- Purpose: hold a rubber buffer at the right height under a robot's floor plate. A lifted squeegee comes to rest against two such buffers, which level it.
- Datum: floor level on the machine's centre line.
- Floor plate: underside 186 mm up.
- Buffer: 30 mm in diameter and 30 high, with an M8 stud 20 mm long on top. Raised, the squeegee's top stands 120 mm up and should squeeze the buffer by 1 mm.
- Places: 236 mm to each side. A screw with a 24 mm washer sits 37.5 mm away, centre to centre.
- Worst load: the lift's full 1,200 N on one buffer, straight up.
- Wet surroundings.
- 120 a year.

The height follows from the stack: 120 - 1 + 30 = 149 mm to the buffer's back, which leaves 37 mm up to the floor plate. A length of round S235 bar fills that with one saw cut. It is welded to the plate and powder-coated with it.

The diameter is 25 mm. That leaves 8.5 mm of steel round the M8 thread, supports most of the buffer's 30 mm plate, and stays 13 mm clear of the nearby washer. At 1,200 N the tapped section carries less than 3 MPa, so strength doesn't set the size.

The thread is 23 mm deep for the 20 mm stud, so the buffer seats before the stud bottoms. The tapping drill runs on to about 30 mm. The hole stays blind, with 7 mm of solid bar towards the weld.

CAD program (FreeCAD, mm):

```python
"""Buffer post, upright as fitted. The origin is the centre of its lower face, where the buffer seats, 149 mm above the floor."""

import FreeCAD as App
import Part
from FreeCAD import Vector

DOWN = Vector(0, 0, -1)
PITCH = {3: 0.5, 4: 0.7, 5: 0.8, 6: 1, 8: 1.25, 12: 1.75}
TANK_Z = 190
PLATE = 4
FLOOR_Z = TANK_Z - PLATE
SQUEEGEE_LIFT = 50
SQUEEGEE_Z = 66
SQUEEGEE_TOP = SQUEEGEE_Z + PLATE
PARK_BUFFER = 30
PARK_STUD = 20
PARK_SQUEEZE = 1
PARK_POST_D = 25
PARK_Z = SQUEEGEE_TOP + SQUEEGEE_LIFT - PARK_SQUEEZE + PARK_BUFFER


def blind_hole(shape, at, normal, diameter, depth, thread=0):
    """A hole that ends in a drill's point; with a thread, the tap drill runs on beyond depth."""
    core = diameter - PITCH[thread] if thread else diameter
    end = depth + (4 * PITCH[thread] if thread else 0)
    inward = normal * -1
    if thread:
        shape = shape.cut(Part.makeCylinder(diameter / 2, depth, at, inward))
    shape = shape.cut(Part.makeCylinder(core / 2, end, at, inward))
    return shape.cut(Part.makeCone(core / 2, 0, 0.3 * core, at + inward * end, inward))


PARK_POST_L, PARK_THREAD = FLOOR_Z - PARK_Z, PARK_STUD + 3

post = Part.makeCylinder(PARK_POST_D / 2, PARK_POST_L)
post = blind_hole(post, Vector(0, 0, 0), DOWN, 8, PARK_THREAD, thread=8)

result = post.removeSplitter()
Part.show(result)
```
